Needed: a soft border for the side of a plastic hood that faces a robot arm. Hands and a control cable pass over this edge all day. There are two hoods per robot, left and right, so 100 borders a year.

The side is a flat upright face. Measured from its front foot on the deck, the outline goes straight up to 25 mm, climbs rearward at 22° to a height of 72 mm (116 mm back), and runs level to 178 mm back. The upper bend has a 20 mm radius; the lower one is sharp. The hood itself begins 8 mm above the deck, and the border should also hide the front end of that gap. The wall behind the face is 2.5 mm thick. The hood's upright front edge is rounded, so the flat face begins about 4 mm behind the outline.

The arm's fixed foot leaves 30 mm beside the face. Expect indoor dust and cleaning fluid.

A border on a flat face can itself be flat, so I cut the whole bent outline from 3 mm EPDM sheet. A straight strip bent round these corners would pull at its glue; this one lies free of stress.

It is 10 mm wide and stands 1 mm above the hood's outline, so along the straight runs a hand or cable meets rubber before the hard edge. The other 9 mm lie on the face as the glue area; on the front leg it is about 5 mm. At 3 mm thick it uses a tenth of the room beside the arm's foot.

The outer radius is 21 mm at the upper bend, which follows the hood's 20 mm. At the lower bend it is 11 mm. The hood's sharp corner stands out a little there, so it needs its edge broken. The front leg runs down to the deck and so covers the end of the gap.

The sheet has no front or back, so one shape serves both hoods.

CAD program (CadQuery, mm):

```python
"""Cheek edging: the soft border of the hood, which is called cheek here.

The outline's front foot is at y = -290, z = 0; y runs rearward, z up from the deck, and x = 0 is the middle of the sheet's thickness.
"""

import math
import cadquery as cq

CHEEK_Y = (-290, -255, -112)
CHEEK_H = 72
CHEEK_SLOPE = 22


def tan(angle):
    return math.tan(math.radians(angle))


def polar(centre, radius, angle):
    """The point (y, z) at a radius and angle around a centre."""
    a = math.radians(angle)
    return (centre[0] + radius * math.cos(a), centre[1] + radius * math.sin(a))


CHEEK_NOSE = 25
EDGING = 3
CHEEK_KNEE = CHEEK_Y[0] + (CHEEK_H - CHEEK_NOSE) / tan(CHEEK_SLOPE)
KNEE_R = 20
NOSE_R = 10
OUTSIDE = 1  # the edging stands this far outside the cheek's outline
INSIDE = 9  # and reaches this far inside it

inner, _, rear = CHEEK_Y

# Centres of the two bends, and the direction square to the slope between them
knee = (CHEEK_KNEE + KNEE_R * tan(CHEEK_SLOPE / 2), CHEEK_H - KNEE_R)
nose = (inner + NOSE_R, CHEEK_NOSE - NOSE_R * tan((90 - CHEEK_SLOPE) / 2))
square = 90 + CHEEK_SLOPE

result = (
    cq.Workplane("YZ")
    .workplane(offset=-EDGING / 2)
    # outer side, from the rear to the front foot
    .moveTo(rear, CHEEK_H + OUTSIDE)
    .lineTo(*polar(knee, KNEE_R + OUTSIDE, 90))
    .threePointArc(
        polar(knee, KNEE_R + OUTSIDE, (90 + square) / 2),
        polar(knee, KNEE_R + OUTSIDE, square),
    )
    .lineTo(*polar(nose, NOSE_R + OUTSIDE, square))
    .threePointArc(
        polar(nose, NOSE_R + OUTSIDE, (square + 180) / 2),
        polar(nose, NOSE_R + OUTSIDE, 180),
    )
    .lineTo(inner - OUTSIDE, 0)
    # inner side, back to the rear
    .lineTo(inner + INSIDE, 0)
    .lineTo(*polar(nose, NOSE_R - INSIDE, 180))
    .threePointArc(
        polar(nose, NOSE_R - INSIDE, (square + 180) / 2),
        polar(nose, NOSE_R - INSIDE, square),
    )
    .lineTo(*polar(knee, KNEE_R - INSIDE, square))
    .threePointArc(
        polar(knee, KNEE_R - INSIDE, (90 + square) / 2),
        polar(knee, KNEE_R - INSIDE, 90),
    )
    .lineTo(rear, CHEEK_H - INSIDE)
    .close()
    .extrude(EDGING)
)
```
